The moving stem of a vacuum interrupter, 24 mm thick, slides in a plastic guide that also keeps it from twisting the thin bellows, and this part fixes that guide to the interrupter's lower end cap, which is stainless steel only 1 mm thick. The cap is flat over a diameter of 77 mm, with a 32 mm opening; the guide's ribs centre on 31.8 mm in the part's bore, and its 2 mm flange is held by four M4 x 6 screws at ±24 and ±10 mm from the axis. Only 9 mm lie between the cap and the seat below, and the flange and 2 mm of clearance must fit in them too. On that seat, 30 mm in front of the axis and 10 mm to its left and right, stand two M8 screw heads, 13 mm wide and 8 mm high, which the part must clear; the part goes through a vacuum furnace at about 800 °C with the interrupter, and 9,000 are needed a year.

The guide needs threads, and a 1 mm cap would give an M4 screw less than two turns. A separate plate brazed under the cap supplies them.

After the 2 mm flange and 2 mm of clearance, 5 mm are left, and the plate uses them all. The screws enter by 4 mm, which is 4 / 0.7 = 5.7 turns.

It is cut by laser from 304L plate and tapped. Stainless steel like the cap's shrinks with it as the braze cools, so the joint isn't strained, and nickel plating lets the braze wet the surface.

The outline is 60 x 42 mm with corners of 9 mm. It reaches 33 mm from the axis at most, so the whole plate lies on the flat of the cap. Its long sides face front and rear, and the front one clears the M8 heads by 30 - 6.5 - 21 = 2.5 mm. At the narrowest place 5 mm of metal remain beside the bore. The 32 mm bore matches the cap's opening and centres the guide's ribs with 0.2 mm of play.

CAD program (OpenSCAD, mm):

```openscad
// Guide plate. Brazed under the lower end cap; the guide is screwed to it.

$fn = 96;

guide_plate = [60, 42, 9];  // long, wide, corners
guide_plate_t = 5;
guide_screws = [for (x = [-24, 24], y = [-10, 10]) [x, y]];
end_cap_hole = 32;
eps = 0.01;

module rounded_rectangle(length, width, r) {
    offset(r)
        square([length - 2 * r, width - 2 * r], center = true);
}

module holes(d, spots = [[0, 0]]) {
    for (p = spots)
        translate([p[0], p[1], -eps])
            cylinder(d = d, h = guide_plate_t + 2 * eps);
}

difference() {
    linear_extrude(guide_plate_t)
        rounded_rectangle(guide_plate[0], guide_plate[1], guide_plate[2]);
    holes(end_cap_hole);
    holes(4, guide_screws);
}
```
